- Holds a transport latch behind the rear rail of a sliding carriage; the part moves with the carriage and passes over the rail.
- Datum: the rail's axis. The rail is a 70 mm square tube on edge, so its upper corner is up to 49.5 mm above the axis.
- Fixed end: the carriage's end plate, whose outer face is 60 mm in front of the axis.
- Latch: pivot 100 mm behind the axis. Its two upright cheeks are 51 mm apart over their outer faces, centred on the pivot, with feet up to 85 mm wide. They stand on this part, 83 mm above the axis.
- Load in transport: 2.2 kN along the rail, at the pivot, 52 mm above the cheeks' feet.
- Rain and dust. Ten a year.

Between the rail's corner and the cheeks' feet there are 33.5 mm. A 70 × 30 mm hollow section laid flat fits, and still passes the rail with 3.5 mm to spare.

Its width also lies along the load. The latch pulls 160 mm from the end plate, so 2.2 kN makes 352 N m. With a 3 mm wall the section modulus that way is about 8700 mm³, which gives 40 MPa. The pull also acts 67 mm above the tube's middle and twists it, and a closed section takes that well: about 14 MPa of shear. A flat bar of the same height would be heavier for no gain.

The piece is one square-sawn length of 195 mm in S355 tube, without holes. It ends 9.5 mm beyond the rear cheek, which leaves a ledge for the weld. It is welded to the end plate and coated with it.

The part in CadQuery (millimetres):

```python
"""Latch bearer."""

import cadquery as cq

CARRIAGE_Y = 590
LATCH_PIVOT = (147, 750, 3000)
LATCH_BEARER = (70, 30)


def tube(w, h, wall, length):
    """A sawn length of cold-formed hollow section, EN 10219, along z."""
    bore = (
        cq.Workplane("XY")
        .rect(w - 2 * wall, h - 2 * wall)
        .extrude(length)
        .edges("|Z")
        .fillet(wall)
    )
    return (
        cq.Workplane("XY")
        .rect(w, h)
        .extrude(length)
        .edges("|Z")
        .fillet(2 * wall)
        .cut(bore)
    )


def make_latch_bearer():
    """Holds the latch behind the rear rail. z runs to the rear from the end plate's face, along the tube's middle, 68 mm above the rail's axis; x runs along the rail."""
    return tube(*LATCH_BEARER, 3, LATCH_PIVOT[1] + 35 - CARRIAGE_Y)


result = make_latch_bearer()
```
